When one battery module is lowered onto another, this part keeps water out of the connector between them, to IP65. Sizes count from the connector's middle and from the flange on which the part lies.

- The upper module's plastic shroud comes down on it. The shroud's rim is 32.7 x 57.7 mm outside and 28 x 53 inside, with about 10 mm outer corner radius.
- The rim may be 1 mm off centre in any direction.
- It stops 3.0 to 3.5 mm above the flange, depending on paint and on the give of the sheet below.
- Round the part lies a steel plate 1.9 mm thick with a window of 36.6 x 61.6 mm, corner radius 11.8.
- Must stay in place when the modules are parted.
- Outdoors under shelter. 30,000 a year.

The rim's stopping height varies by half a millimetre, so the seal has to be soft and thick compared with that. Closed-cell EPDM foam, 5 mm thick, is squeezed by 40% at 3.0 mm and still by 30% at 3.5. A thin hard ring would lose contact over the same range.

The ring measures 36 x 61 mm outside and 25.8 x 50.8 inside, a band 5.1 mm wide. That is 1.1 mm more than the rim needs on the inner side and over 1.6 on the outer, so a rim 1 mm off centre still lands wholly on foam.

The outside leaves 0.3 mm to the steel plate's window. Adhesive on the back holds it to the flange when the modules are separated. It is cut from the roll on a steel-rule die.

The model, in FreeCAD:

```python
"""Stack seal. Lies under the rim of the next tier's shroud."""

import FreeCAD as App
import Part
from FreeCAD import Vector

SEAL = 5
SHROUD_SIZE = (33, 58)
SHROUD_R = 10


def grown(size, by):
    return size[0] + 2 * by, size[1] + 2 * by


def rounded(length, width, radius, thickness):
    """A centred block with round upright corners."""
    block = Part.makeBox(length, width, thickness, Vector(-length / 2, -width / 2, 0))
    corners = [e for e in block.Edges if e.BoundBox.ZLength > thickness / 2]
    return block.makeFillet(radius, corners)


def flat(size, radius, thickness, window):
    """A flat rectangle with round corners and a window (length, width, radius)."""
    return rounded(*size, radius, thickness).cut(rounded(*window, thickness))


def shroud(by):
    return (*grown(SHROUD_SIZE, by), SHROUD_R + by)


*size, radius = shroud(1.5)

result = flat(size, radius, SEAL, window=shroud(-3.6))
Part.show(result)
```
